This tub is the lower half of a pool-floor cleaner: it collects dirt and carries four free wheels. Measured from the pool floor under its middle, the 8 mm axles lie at x ±134.5, z 64; wheels 128 mm across start at y ±147, with tyres 34.5 mm wide. Suction frames with 21.2 x 143.2 mm collars enter from below at (122, 19) and (-122, -19), a 196 mm brush lies across the middle in a snap-in holder of 10 x 206.2 mm, and steel bars of 30 x 150 x 8 mm lie inside at (77, 19) and (-77, -19), each sealed under a plastic cover welded to the floor. An inlet flap over each suction slot turns on 4 mm pegs at x ±104, z 29.5. Behind each wheel a screened drain has a flap on two 3 mm stems, 12 mm to either side of the axle and 21.5 mm below it. A filter tray, 376.5 x 241 mm, rests at z 66. The top cover's two clips have hooks 58 mm wide, with tips at y ±123.8, z 39, that a finger must reach. One wheel may take 80 N and each clip 80 N, in chlorinated water and sun. The yearly need is 60,000.

Sun and pool water point to ASA, and 60,000 a year to injection moulding, with 3 mm walls.

- The floor stands 10 mm above the pool's. The ends are rolled at R54 about the axles, so below the bumper band they stay 10 mm inside the tyres.
- Four drums reach out to y 145, 2 mm short of the wheels. A slide cores each one, leaving ribs and a 15 mm boss.
- The axle's shank sits 11 mm deep in that boss. With 80 N at the tyre's middle the peak pressure is about 15 MPa, so the insert's thread below needn't take bending.
- Chimneys rise 19 mm from the inner floor round the slots and hold dirt back.
- Each clip catches 2.2 mm under a lip above a finger recess. The lip is raked 40 degrees, so load draws the hook in.
- Ribs at the ends and sides carry the filter tray at z 66.

CAD program (build123d, mm):

```python
"""Chassis."""

import functools
import math
from build123d import *

LENGTH = 397
WHEEL_D = 128
AXLE_X, AXLE_Z = (LENGTH - WHEEL_D) / 2, WHEEL_D / 2
WALL = 3
SKIN = 2.5
RIB = 1.8
DRAFT, RIB_DRAFT = 1, 0.6
FLOOR_Z, RIM_Z = 10, 79
DECK_Z = FLOOR_Z + WALL  # the floor's inner face
ROLL_R = AXLE_Z - FLOOR_Z  # the ends are rolled about the axles
TUB_Y, BILGE_R, BLEND_R = 122, 16, 6  # half width at the floor; the round up from it; the blend into the drums
BUMPER_X, BUMPER_Z, BUMPER_CORNER_R, BUMPER_COVE_R, RIM_EDGE_R = 192, 57, 12, 4, 1.5
DRUM_Y, DRUM_LIP = 145, 1.5
DRUM_RIBS = (30, 90, 150, 210, 330)
AXLE_BOSS_D, AXLE_SEAT_Y, AXLE_SUNK, AXLE_PLAY = 15, 145.5, 11, 0.16  # the axle's full shank sits so deep in its boss
INSERT_HOLE, INSERT_L = 6.4, 9.5  # for an M5 heat-set insert, 7.1 over its knurls
GRIP_X, GRIP_Y, GRIP_Z, GRIP_EDGE_R = 30.5, 111, 44, 2  # finger recess
CATCH_X, CATCH_Y, CATCH_Z, CATCH_LAND, CATCH_RAKE = 27, 125.7, 38, 0.3, 40  # a lip close to the clip's leaf, and so raked that weight draws the clip in
CATCH_PAD_Y, RAMPS_X = 123.7, range(-24, 25, 12)  # ribs that rise 4 degrees from the rim to the lip, and open the clip as the cover goes down
LEDGE_Z, LEDGE_Y = 66, 121  # where the filter tray lies
END_RIB_X, SIDE_RIBS_X, END_RIBS_Y, TRAY_POST = 150, (-75, -45, 45, 75), (-90, -45, 0, 45, 90), (12, 24)
SLOT_X, SLOT_Y, SLOT_W, SLOT_L = 122, 19, 18, 140  # rear slot; the front one is staggered the other way
COLLAR_WALL, COLLAR_PLAY = 1.6, 0.2
CHIMNEY_W, CHIMNEY_L, CHIMNEY_WALL, CHIMNEY_Z = 28, 150, 2, 32
DOOR_X, DOOR_Z, PEG_D, FORK_Y, FORK_T = 104, 29.5, 4, 74.3, 3  # inlet flap's hinge
CHANNEL_W, CHANNEL_L, CHANNEL_H = 10.4, 207, 15.5  # for the brush
BALLAST_X = 77
BALLAST_W = 30
BALLAST_L = 150
KERB_PLAY, KERB_W, KERB_H = 0.4, 1.2, 1.5  # round the ballast; it locates the ballast's own cover for welding
DRAIN = [(15, -44, 4), (34, -30, 3), (32, -25, 2)]  # half of the window behind each wheel, from its axle
STEM_X, STEM_DROP, STEM_D = 12, 21.5, 3  # the drain flap's stems
DRUM_FLOOR_Y, DRUM_FLOOR_LEAN = 123.05, 1.4  # the drum's inner end at the axle
AXLE_D = 8


def tan(degrees):
    return math.tan(math.radians(degrees))


def outline(points, plane=Plane.XY, grow=0.0):
    """A face from corners (u, v) or (u, v, radius), moved outward by grow."""
    corners = [Vector(p[0], p[1]) for p in points]
    turning = math.copysign(1, sum(a.cross(b).Z for a, b in zip(corners, corners[1:] + corners[:1])))
    runs = []
    for k, corner in enumerate(corners):
        into, away = (corner - corners[k - 1]).normalized(), (corners[(k + 1) % len(corners)] - corner).normalized()
        sides = [Vector(way.Y, -way.X) * turning for way in (into, away)]
        corner += (sides[0] + sides[1]) * (grow / (1 + into.dot(away)))
        if len(points[k]) == 2:
            runs.append([corner])
            continue
        radius = max(points[k][2] + grow * math.copysign(1, into.cross(away).Z * turning), 0.3)
        half = math.acos(into.dot(away)) / 2
        crown = corner + (away - into).normalized() * (radius / math.cos(half) - radius)
        runs.append([corner - into * radius * math.tan(half), crown, corner + away * radius * math.tan(half)])
    edges = []
    for run, following in zip(runs, runs[1:] + runs[:1]):
        edges += [Edge.make_three_point_arc(*run)] if len(run) == 3 else []
        edges += [Edge.make_line(run[-1], following[0])] if (run[-1] - following[0]).length > 1e-6 else []
    return plane * Face(Wire(edges))


def box(u0, u1, v0, v1, radius=None):
    return [(u, v, radius) if radius else (u, v) for u, v in ((u0, v0), (u1, v0), (u1, v1), (u0, v1))]


def centred(width, length, radius=None, at=(0, 0)):
    return box(at[0] - width / 2, at[0] + width / 2, at[1] - length / 2, at[1] + length / 2, radius)


def mirrored(half):
    """The whole of an outline that is symmetric about its v axis."""
    return [*half, *((-p[0], *p[1:]) for p in reversed(half))]


def prism(points, start, end, draft=0.0, plane=Plane.XY, grow=0.0):
    """The outline drawn from start to end along the plane's normal, narrowing by the draft."""
    first = outline(points, plane.offset(start), grow)
    if not draft:
        return Solid.extrude(first, plane.z_dir * (end - start))
    last = outline(points, plane.offset(end), grow - abs(end - start) * tan(draft))
    return Solid.make_loft([first.outer_wire(), last.outer_wire()], ruled=True)


def rod(diameter, start, end, draft=0.0, at=(0, 0), plane=Plane.XY):
    """A round boss or pin from start to end along the plane's normal, narrowing by the draft."""
    foot = Plane(plane.from_local_coords((*at, start)), plane.x_dir, plane.z_dir * math.copysign(1, end - start))
    length = abs(end - start)
    return Solid.make_cone(diameter / 2, diameter / 2 - length * tan(draft), length, foot) if draft else Solid.make_cylinder(diameter / 2, length, foot)


def section(points):
    """A half section (radius, z) to revolve about Z."""
    return outline(points, Plane.XZ)


def spun(points):
    return Solid.revolve(section(points), 360, Axis.Z)


def both(*shapes):
    """The shapes, and their twins half a turn about Z."""
    return [*shapes, *(shape.rotate(Axis.Z, 180) for shape in shapes)]


def round_z(shape, angles):
    return [shape.rotate(Axis.Z, angle) for angle in angles]


def across(points, reach=300):
    """A (y, z) outline drawn right through along X."""
    return prism(points, -reach, reach, plane=Plane.YZ)


def along_y(points, reach=300):
    """An (x, z) outline drawn right through along Y."""
    return prism(points, -reach, reach, plane=Plane.XZ)


CUT, KEEP = dict(mode=Mode.SUBTRACT), dict(mode=Mode.INTERSECT)
AXLE_PLACES = [Location(Plane((x * AXLE_X, 0, AXLE_Z), (-y, 0, 0), (0, y, 0))) for y in (-1, 1) for x in (-1, 1)]  # z runs outward, y up


def tub_y(z):
    return TUB_Y + (z - FLOOR_Z) * tan(DRAFT)


def tub_length(inset, top):
    """The tub as it is seen from the side: rolled ends under a bumper band."""
    with BuildPart() as tub:
        add(along_y(mirrored([(AXLE_X + ROLL_R - inset, FLOOR_Z + inset, ROLL_R - inset), (AXLE_X + ROLL_R - inset, AXLE_Z + 2)]), TUB_Y + 4))
        grow = (top - RIM_Z) * tan(DRAFT) - inset
        band = prism(centred(2 * BUMPER_X, 2 * TUB_Y + 8, BUMPER_CORNER_R), top, BUMPER_Z + inset, DRAFT, grow=grow)
        band = band.fillet(2.5 - inset / 2, band.edges().group_by(Axis.Z)[0])
        add(band if inset else band.fillet(RIM_EDGE_R, band.edges().group_by(Axis.Z)[-1]))
    return tub.part


def bumper_cove():
    """The blend from the rear roll up into the band, which follows the band round its corners."""
    half = TUB_Y + 4 - BUMPER_CORNER_R
    profile = [(4, BUMPER_Z - 11), (5, BUMPER_Z - 11), (8.2, BUMPER_Z - 0.8, BUMPER_COVE_R), (10.3, BUMPER_Z + 0.4), (4, BUMPER_Z + 0.4)]
    with BuildPart() as cove:
        add(prism(profile, -half, half, plane=Plane.XZ))
        corner = Solid.revolve(section(profile), 50, Axis.Z).translate((0, half, 0))
        add([corner, corner.mirror(Plane.XZ)])
    return cove.part.translate((BUMPER_X - BUMPER_CORNER_R, 0, 0))


def finger_recess(grow):
    return both(prism(box(-GRIP_X, GRIP_X, GRIP_Y, GRIP_Y + 30, 4), FLOOR_Z - 2, GRIP_Z + grow, DRAFT, grow=grow))


def catch_z(y):
    return CATCH_Z + (CATCH_Y - y) * tan(CATCH_RAKE)


def catch_front():
    """The catch and its pad as they are seen from the side."""
    return along_y(mirrored([(CATCH_X - (RIM_Z - CATCH_Z + 1) * tan(DRAFT), CATCH_Z), (CATCH_X, RIM_Z + 1)]))


def catch():
    """The far clip's lip, on a pad that leans in toward the rim, under five ramps."""
    crest, rim, back = CATCH_Y + CATCH_LAND, tub_y(RIM_Z), TUB_Y - 1
    nose = [(back, CATCH_Z), (crest, CATCH_Z), (crest, CATCH_Z + 1)]
    with BuildPart() as ramps:
        add([prism(box(x - RIB / 2, x + RIB / 2, back, crest + 1), RIM_Z, CATCH_Z, -RIB_DRAFT) for x in RAMPS_X])
        add(across([*nose, (rim + 0.3, RIM_Z), (back, RIM_Z)]), **KEEP)
    with BuildPart() as lip:
        add(across([*nose, (CATCH_PAD_Y, GRIP_Z), (rim + 0.1, RIM_Z), (back, RIM_Z)]))
        add(catch_front(), **KEEP)
        add(ramps.solids())
    return lip.part


def kerb(grow):
    """The plan of the room for a ballast bar."""
    return centred(BALLAST_W + 2 * (KERB_PLAY + grow), BALLAST_L + 2 * (KERB_PLAY + grow), 0.5 + grow)


def end_ribs():
    """Gussets that rise from the floor to the ledge."""
    with BuildPart() as ribs:
        add([prism(box(AXLE_X - 3, BUMPER_X, y - RIB / 2, y + RIB / 2), LEDGE_Z, FLOOR_Z, -RIB_DRAFT) for y in END_RIBS_Y])
        add(along_y([(AXLE_X - 2, FLOOR_Z), (LENGTH, FLOOR_Z), (LENGTH, LEDGE_Z + 1), (END_RIB_X, LEDGE_Z + 1)]), **KEEP)
    return ribs.solids()


@functools.cache
def chassis_room():
    """What the tub encloses, less its walls, chimneys, forks and ribs."""
    top = AXLE_Z + ROLL_R + 8
    upper = [(tub_y(LEDGE_Z) - WALL - 0.3, LEDGE_Z), (LEDGE_Y, LEDGE_Z), (LEDGE_Y + (top - LEDGE_Z) * tan(DRAFT), top)]
    low = TUB_Y - WALL - 0.1
    with BuildPart() as wells:
        add([rod(2 * (ROLL_R - WALL), -DRUM_Y, DRUM_Y, at=(x, AXLE_Z), plane=Plane.XZ) for x in (-AXLE_X, AXLE_X)])
        add(across(mirrored([(low, FLOOR_Z), *upper])), **KEEP)
    with BuildPart() as room:
        add(tub_length(WALL, top))
        bilge = low + (upper[0][0] - low) * WALL / (LEDGE_Z - FLOOR_Z)
        add(across(mirrored([(bilge, DECK_Z, BILGE_R - WALL), *upper])), **KEEP)
        add(wells.part)
        add(finger_recess(WALL), **CUT)
        # brush channel
        add(prism(centred(CHANNEL_W, CHANNEL_L, 1), FLOOR_Z + CHANNEL_H + SKIN, FLOOR_Z, -DRAFT, grow=SKIN - 0.3), **CUT)
        # ribs that carry the filter tray, and the cover on it
        for x in SIDE_RIBS_X:
            add(both(prism(box(x - RIB / 2, x + RIB / 2, LEDGE_Y - 7, DRUM_Y), LEDGE_Z, FLOOR_Z, -RIB_DRAFT)), **CUT)
        add(both(*end_ribs()), **CUT)
        add([prism(plan, LEDGE_Z, FLOOR_Z + CHANNEL_H + 1, -RIB_DRAFT) for plan in (centred(TRAY_POST[0], RIB), centred(RIB, TRAY_POST[1]))], **CUT)
        # chimneys over the slots, with forks for the inlet flaps, and the ballast's kerbs
        slot = (SLOT_X, SLOT_Y)
        add(both(prism(centred(CHIMNEY_W, CHIMNEY_L, 2.5, slot), CHIMNEY_Z, FLOOR_Z, -RIB_DRAFT)), **CUT)
        add(both(prism(centred(CHIMNEY_W, CHIMNEY_L, 2.5, slot), CHIMNEY_Z + 1, DECK_Z, RIB_DRAFT, grow=-CHIMNEY_WALL)))
        for side in (-1, 1):
            fork = (DOOR_X, SLOT_Y + side * (FORK_Y + FORK_T / 2))
            add(both(prism(box(DOOR_X - 4.6, SLOT_X - CHIMNEY_W / 2 + 1.5, fork[1] - FORK_T / 2, fork[1] + FORK_T / 2), CHIMNEY_Z, FLOOR_Z, -RIB_DRAFT)), **CUT)
            notch = [(DOOR_X + u * (PEG_D / 2 + 0.2), z, *r) for u, z, *r in ((-1, DOOR_Z - PEG_D / 2 - 0.2, PEG_D / 2 + 0.2), (1, DOOR_Z - PEG_D / 2 - 0.2, PEG_D / 2 + 0.2), (1, CHIMNEY_Z + 1), (-1, CHIMNEY_Z + 1))]
            add(both(prism(notch, -fork[1] - FORK_T, -fork[1] + FORK_T, plane=Plane.XZ)))
        add(both(prism(kerb(KERB_W), -1, KERB_H, DRAFT).translate((BALLAST_X, SLOT_Y, DECK_Z))), **CUT)
        add(both(prism(kerb(0), 0, KERB_H + 1, -DRAFT).translate((BALLAST_X, SLOT_Y, DECK_Z))))
    return room.part


DRUM_FLOOR = Plane((0, 0, DRUM_FLOOR_Y), (1, 0, 0), (0, -tan(DRUM_FLOOR_LEAN), 1))


@functools.cache
def drum_hollow():
    """What is cored out of a drum from the wheel's side, along the axle's z."""
    with BuildPart() as hollow:
        add(rod(2 * (ROLL_R - WALL) + 0.8, AXLE_SEAT_Y + 1, TUB_Y - 3, DRAFT))
        split(bisect_by=DRUM_FLOOR, keep=Keep.TOP)
        add(rod(AXLE_BOSS_D, AXLE_SEAT_Y + 2, TUB_Y - 3, -DRAFT), **CUT)
        add(round_z(prism(box(3, ROLL_R, -RIB / 2, RIB / 2), DRUM_Y - 2, TUB_Y - 3, -RIB_DRAFT), DRUM_RIBS), **CUT)
    return hollow.part


INSERT_Y = AXLE_SEAT_Y - AXLE_SUNK


def drum_holes():
    """The axle's bore with the insert's hole under it, the drain and the holes for its flap's stems."""
    bore, hole = (AXLE_D + AXLE_PLAY) / 2, INSERT_HOLE / 2
    return [spun([(0, AXLE_SEAT_Y + 1), (bore + 1.4, AXLE_SEAT_Y + 1), (bore, AXLE_SEAT_Y - 0.4), (bore, INSERT_Y), (hole, INSERT_Y), (hole, INSERT_Y - INSERT_L), (hole - 0.3, DRUM_FLOOR_Y), (0, DRUM_FLOOR_Y)]),
            prism(mirrored(DRAIN), DRUM_FLOOR_Y, TUB_Y - WALL - 1, DRAFT),
            *(rod(STEM_D, DRUM_FLOOR_Y + 2, TUB_Y - WALL - 1, at=(x, -STEM_DROP)) for x in (-STEM_X, STEM_X))]


def floor_openings():
    return both(prism(centred(SLOT_W, SLOT_L, 1, (SLOT_X, SLOT_Y)), FLOOR_Z - 1, DECK_Z + 0.5, grow=COLLAR_WALL + COLLAR_PLAY),
                prism(box(-3.5, 3.5, CHANNEL_L / 2 - 4.2, CHANNEL_L / 2 - 0.2), FLOOR_Z, FLOOR_Z + CHANNEL_H + SKIN + 0.5))


def where_drum_meets_side(edge):
    on_drum = lambda p: abs(math.hypot(abs(p.X) - AXLE_X, p.Z - AXLE_Z) - ROLL_R) < 0.01 and abs(p.X) < AXLE_X + 0.01 and TUB_Y - BILGE_R - 1 < abs(p.Y) < TUB_Y + 2 and p.Z < RIM_Z + 0.01
    return edge.geom_type != GeomType.LINE and all(on_drum(edge @ u) for u in (0, 0.5, 1))


def where_recess_meets_bilge(edge):
    on_bilge = lambda p: abs(p.X) < GRIP_X + 1 and GRIP_Y - 1 < abs(p.Y) and p.Z < FLOOR_Z + BILGE_R + 1
    return all(on_bilge(edge @ u) for u in (0, 0.5, 1)) and (edge.length < 2 * GRIP_X - 4 or edge.center().Z < DECK_Z)


drum = spun([(0, TUB_Y - BILGE_R - 6), (ROLL_R, TUB_Y - BILGE_R - 6), (ROLL_R, DRUM_Y - 9, 20), (ROLL_R + DRUM_LIP, DRUM_Y - 2, 3), (ROLL_R + DRUM_LIP, DRUM_Y, 1), (0, DRUM_Y)])
with BuildPart() as chassis:
    add(tub_length(0, RIM_Z))
    add(across(mirrored([(TUB_Y, FLOOR_Z, BILGE_R), (tub_y(RIM_Z + 1), RIM_Z + 1)])), **KEEP)
    add(AXLE_PLACES[1] * drum)
    fillet(chassis.edges().filter_by(where_drum_meets_side), BLEND_R)
    add(bumper_cove())
    for plane in (Plane.YZ, Plane.XZ):
        split(bisect_by=plane, keep=Keep.TOP)
        mirror(about=plane)
    add([place * rod(AXLE_BOSS_D, AXLE_SEAT_Y, DRUM_Y - 1) for place in AXLE_PLACES])
    add(both(catch()))
    with BuildPart(**CUT):
        add(finger_recess(0))
        add(both(across([(GRIP_Y, catch_z(GRIP_Y)), (CATCH_Y, CATCH_Z), (CATCH_Y + 2, CATCH_Z), (CATCH_Y + 2, catch_z(GRIP_Y))])), **CUT)
    fillet(chassis.edges().filter_by(where_recess_meets_bilge), GRIP_EDGE_R)
    add(prism(centred(CHANNEL_W, CHANNEL_L, 1), FLOOR_Z - 1, FLOOR_Z + CHANNEL_H, RIB_DRAFT), **CUT)
    add(chassis_room(), **CUT)
    add([place * drum_hollow() for place in AXLE_PLACES], **CUT)
    add([place * hole for place in AXLE_PLACES for hole in drum_holes()], **CUT)
    add(floor_openings(), **CUT)

result = chassis.part
```
